This is the intake and central body of an axial flood pump that moves 300 m³/h, and 80 are needed a year for muddy water. Heights run along the axis from the intake edge: a strainer cage of 236 mm bore slips over the first 16 mm and is held by three M5 screws at 8 mm, an 84 mm bearing housing enters from the intake side up to 22 mm and has six M6 threads on a 68 mm circle, and a 39 mm shaft seal passes through its middle. A wear ring of 186 mm outside and 176 mm inside starts at 44 mm, the outlet piece bolts on at 100 mm with six M8 on a 230 mm circle, the housing passes on 2.4 kN of thrust and 58 N m of torque, and a tether ring must fit on either hand.

The body combines a flared mouth, a central hub and the walls between them, which would be slow to weld or mill. At 80 a year a sand casting in A356 suits it, machined on its fits.

The mouth narrows from 214 to 174 mm on a 48 mm radius, so the water speeds up smoothly. Three radial struts hold the hub. They are 32 mm deep and 10 to 12 mm thick, tapered so that the pattern draws, with 3 mm fillets. Each takes 800 N of thrust, about 24 MPa over its 57 mm, and a third of the torque, at most 30 MPa.

The hub has an 84 mm bore closed by a 10 mm floor. Countersunk screws go through the floor into the housing, and a 46 mm hole clears the seal. The outlet flange is 12 mm thick and trimmed to six ears, which saves metal between the bolts. Two tapped tether seats let one casting serve both hands.

The part in CadQuery (millimetres):

```python
"""Pump bowl. z runs toward the outlet, and the intake edge lies at z = 230."""

import math
import cadquery as cq

SIDES = (-1, 1)  # left, right
CLEAR = {4: 4.5, 5: 5.5, 6: 6.6, 8: 9, 10: 11, 12: 13.5, 16: 17.5}  # clearance holes
CAGE_R = 120
CAGE_T = 2
CAGE_L = 246
CAGE_SCREW_Z = 238
BOWL_Z = 230
THROAT_Z = 262
FLANGE_Z = 330
RIM_R, FLANGE_R, FLANGE_T, FLANGE_PCD, FLANGE_BOLTS, EAR_R = 128, 111, 12, 230, 6, 12
THROAT_R, RING_R, RING_Z, HUB_R = 88, 93, 274, 48
HOUSING_R = 42
HOUSING_END = 252
HOUSING_PCD = 68


def circle_of(count, diameter, start=0):
    angles = [math.radians(start + 360 * k / count) for k in range(count)]
    return [(diameter / 2 * math.cos(a), diameter / 2 * math.sin(a)) for a in angles]


def turned(sketch):
    """A closed half section on XZ, turned about z."""
    return sketch.revolve(360, (0, 0, 0), (0, 1, 0))


def bell_mouth():
    """The start of a half section, along the curve of the intake."""
    return cq.Workplane("XZ").moveTo(107, BOWL_Z).radiusArc((THROAT_R - 1, THROAT_Z), 48)


WAIST, RIM_GROOVE = [(RIM_R, 260), (106, 312)], (RIM_R - 1, 256, 258)
BOWL_OUT = [
    (CAGE_R - CAGE_T - 1.1, BOWL_Z),
    (CAGE_R - CAGE_T - 0.1, BOWL_Z + 1),
    (CAGE_R - CAGE_T - 0.1, CAGE_L),
    (RIM_R - 1, CAGE_L),
    (RIM_R, CAGE_L + 1),
    (RIM_R, RIM_GROOVE[1]),
    (RIM_GROOVE[0], RIM_GROOVE[1]),
    (RIM_GROOVE[0], RIM_GROOVE[2]),
    (RIM_R, RIM_GROOVE[2]),
    *WAIST,
    (WAIST[1][0], FLANGE_Z),
]
BOWL_IN = [
    (THROAT_R, THROAT_Z),
    (THROAT_R, RING_Z),
    (RING_R, RING_Z),
    (RING_R, FLANGE_Z - 1),
    (RING_R + 0.5, FLANGE_Z),
]
SPIDER_OUT = [(HUB_R + 2, BOWL_Z), (HUB_R + 3, THROAT_Z)]
SPIDER_IN = [
    (HOUSING_R + 0.5, BOWL_Z),
    (HOUSING_R, BOWL_Z + 1),
    (HOUSING_R, HOUSING_END),
    (23, HOUSING_END),
    (23, THROAT_Z),
]
STRUTS, CAST_R, RING_BOLT_ANGLE = (60, 180, 300), 3, 150
FLANGE_HOLES = circle_of(FLANGE_BOLTS, FLANGE_PCD, 30)


def is_ear_root(edge):
    p = edge.Center()
    on_ear = any(abs(math.dist((p.x, p.y), c) - EAR_R) < 0.01 for c in FLANGE_HOLES)
    return on_ear and abs(math.hypot(p.x, p.y) - FLANGE_R) < 0.01


def flange():
    return (
        cq.Workplane("XY", origin=(0, 0, FLANGE_Z))
        .circle(FLANGE_R)
        .extrude(-FLANGE_T)
        .pushPoints(FLANGE_HOLES)
        .circle(EAR_R)
        .extrude(-FLANGE_T)
        .edges("|Z")
        .filter(is_ear_root)
        .fillet(12)
        .pushPoints(FLANGE_HOLES)
        .hole(8)
        .pushPoints([(0, 0)])
        .hole(2 * (RING_R + 5))
    )


def struts():
    """A cast hub and rim, joined by drafted radial walls, with fillets at their roots."""
    hub = turned(
        cq.Workplane("XZ")
        .polyline(SPIDER_OUT + [(HUB_R - 4, THROAT_Z), (HUB_R - 4, BOWL_Z)])
        .close()
    )
    rim = turned(bell_mouth().lineTo(112, THROAT_Z).lineTo(112, BOWL_Z).close())
    wall = (
        cq.Workplane("YZ", origin=(HUB_R - 2, 0, 0))
        .polyline([(-5, BOWL_Z), (5, BOWL_Z), (6, THROAT_Z), (-6, THROAT_Z)])
        .close()
        .extrude(110 - (HUB_R - 2))
    )
    body = hub.union(rim)
    for a in STRUTS:
        body = body.union(wall.rotate((0, 0, 0), (0, 0, 1), a))
    return (
        body.edges()
        .filter(lambda e: e.geomType() not in ("LINE", "CIRCLE") and e.Length() > 20)
        .fillet(CAST_R)
    )


bowl = turned(bell_mouth().polyline(BOWL_IN + BOWL_OUT[::-1], includeCurrent=True).close())

spider = (
    turned(cq.Workplane("XZ").polyline(SPIDER_OUT + SPIDER_IN[::-1]).close())
    .faces(">Z")
    .workplane(origin=(0, 0, 0))
    .polarArray(HOUSING_PCD / 2, 0, 360, 6)
    .cskHole(CLEAR[6], 13.5, 90)
)

part = bowl.union(flange()).union(spider).union(struts())

cage_screw = (
    cq.Workplane("YZ", origin=(CAGE_R - 12, 0, CAGE_SCREW_Z))
    .circle(5 / 2)
    .extrude(12)
)
for a in STRUTS:
    part = part.cut(cage_screw.rotate((0, 0, 0), (0, 0, 1), a))

# Ring bolts, square to the cone of the waist, at its middle
(r0, z0), (r1, z1) = WAIST
seat = cq.Plane(
    origin=((r0 + r1) / 2, 0, (z0 + z1) / 2),
    xDir=(r1 - r0, 0, z1 - z0),
    normal=(z1 - z0, 0, r0 - r1),
)
ring_bolt = cq.Workplane(seat).workplane(offset=1).circle(8 / 2).extrude(-16)
for side in SIDES:
    part = part.cut(ring_bolt.rotate((0, 0, 0), (0, 0, 1), -side * RING_BOLT_ANGLE))

result = part
```
